In a two-stage joint gearbox this part is the fixed gear of the input stage, and it also supports the output stage's ring gear. Measure depth rearward from the face where that gear stands.

- Output ring gear: 46.77 mm outside, tooth roots on 40.95.
- Housing: 46.8 mm bore to a shoulder at 6.5 mm, then 41.6 mm to a wall at 9.5.
- Clocking pins: two, 3 mm, radius 24.1, 15/195°, reaching to 5.7.
- Turning inside: a cage, 37.8 mm across, to 2.5 mm; then a carrier, 29 mm across, to 5.4.
- Planets: three, on radius 10.5, between 5.2 and 9.2 mm; 30 teeth, module 0.5, 20°, shift −0.3, tips on 15.7. The sun has 12 teeth.

It holds 4.3 N m at peak, in grease, and has to stay round. We have a broach but no nitriding. 1,500 a year.

The planets lie deep behind a wider cage, so the gear has two zones: a plain collar in front and teeth behind.

The collar's bore is 42.6 mm for 4.7 mm, which clears the turning cage by 2.4 mm and leaves an end face for the output ring gear. The last 4.6 mm carry 12 + 2 × 30 = 72 teeth, with tips on 35.1 mm. As the collar is wider than the tooth roots, a broach passes straight through.

Outside, a 46.77 mm seat runs 6.5 mm to the housing's shoulder. A 41 mm nose goes 2.8 mm further and stops 0.2 mm short of the wall, so the shoulder alone sets the position. Two 3.05 mm grooves take the pins.

It is turned from 42CrMo4 tube at 30 HRC and not quenched after, to stay round. The load allows that: 4.3 / (3 × 0.018) = 80 N at each planet.

CAD program (CadQuery, mm):

```python
"""First ring gear, built from the rear end of its nose at z = 0 toward the output; the face where the output ring gear stands is at z = 9.3, so depth is 9.3 - z."""

import math
import cadquery as cq

BREAK = 0.2  # chamfer on small edges and the mouths of holes
LEAD_IN = 0.3  # chamfer on seats and spigots
SLIP = 0.03  # play of a spigot or a bonded seat
GEAR_SEAT_D = 46.8  # housing bore of the ring gears
KEY_R = 24.1
KEY_ANGLES = (15, 195)
KEY_HOLE_D = 3.05
PRESSURE_ANGLE = 20
SHIFT = 0.3  # suns plus, planets and rings minus
RING_ADDENDUM = 0.9  # in modules; cut back to clear the planets' roots

MODULE, SUN, PLANET = 0.5, 12, 30  # 7:1
TEETH = SUN + 2 * PLANET
PITCH_D = MODULE * TEETH
TIP_D = PITCH_D - 2 * MODULE * RING_ADDENDUM
ROOT_D = PITCH_D + 2 * MODULE * (1.25 - SHIFT)
SLEEVE_BORE, SLEEVE_L = 42.6, 4.7  # collar of the first ring gear
SLEEVE_SEAT_L, FIRST_RING_D, FIRST_RING_L = 6.5, 41, 9.3


def polar(r, angle):
    return r * math.cos(math.radians(angle)), r * math.sin(math.radians(angle))


def corners(profile):
    """The (diameter, z) corners of a turned profile; a third number chamfers its corner."""
    points = []
    for before, (d, z, *size), after in zip(profile[-1:] + profile, profile, profile[1:] + profile[:1]):
        for other in (before, after) if size else ():
            share = size[0] / math.hypot((other[0] - d) / 2, other[1] - z)
            points.append((d + (other[0] - d) * share, z + (other[1] - z) * share))
        if not size:
            points.append((d, z))
    return points


def turned(profile):
    points = [(d / 2, z) for d, z in corners(profile)]
    return cq.Workplane("XZ").polyline(points).close().revolve(360, (0, 0, 0), (0, 1, 0))


def flank(inner_d, outer_d):
    """One flank of the tooth on +x as (radius, angle), from inside to outside."""
    alpha = math.radians(PRESSURE_ANGLE)
    base = PITCH_D / 2 * math.cos(alpha)
    half = (math.pi / 2 - 2 * SHIFT * math.tan(alpha)) / TEETH + math.tan(alpha) - alpha
    first, last = (math.sqrt((d / 2 / base) ** 2 - 1) for d in (inner_d, outer_d))
    rolls = [math.sqrt(first**2 + (last**2 - first**2) * (k / 4) ** 1.5) for k in range(5)]
    return [(base * math.hypot(1, t), math.degrees(half - t + math.atan(t))) for t in rolls]


def toothed(inner_d, outer_d):
    """The outline of the ring gear's hole between two diameters."""
    side, step = flank(inner_d, outer_d), 360 / TEETH
    (foot_r, foot), (tip_r, tip) = side[0], side[-1]
    outline = cq.Workplane("XY")
    for k in range(TEETH):
        middle = k * step
        outline = (
            outline.spline([polar(r, middle - a) for r, a in side])
            .threePointArc(polar(tip_r, middle), polar(tip_r, middle + tip))
            .spline([polar(r, middle + a) for r, a in reversed(side)])
            .threePointArc(polar(foot_r, middle + step / 2), polar(foot_r, middle + step - foot))
        )
    return outline.close()


seat = GEAR_SEAT_D - SLIP
teeth_end, shoulder = FIRST_RING_L - SLEEVE_L, FIRST_RING_L - SLEEVE_SEAT_L

# Cut in steel that is sold at 30 HRC and never quenched after, so that it stays round; a gear maker would nitride it too
ring = turned([
    (SLEEVE_BORE, FIRST_RING_L, BREAK),
    (seat, FIRST_RING_L, LEAD_IN),
    (seat, shoulder, LEAD_IN),
    (FIRST_RING_D, shoulder),
    (FIRST_RING_D, 0, LEAD_IN),
    (TIP_D, 0, LEAD_IN),
    (TIP_D, teeth_end, LEAD_IN),
    (SLEEVE_BORE, teeth_end),
])
ring = ring.cut(toothed(TIP_D - 0.2 * MODULE, ROOT_D).extrude(FIRST_RING_L))

key_hole = turned([
    (0, shoulder),
    (KEY_HOLE_D + 2 * LEAD_IN, shoulder),
    (KEY_HOLE_D, shoulder + LEAD_IN),
    (KEY_HOLE_D, shoulder + FIRST_RING_L),
    (0, shoulder + FIRST_RING_L),
])
for angle in KEY_ANGLES:
    ring = ring.cut(key_hole.translate((*polar(KEY_R, angle), 0)))

result = ring
```
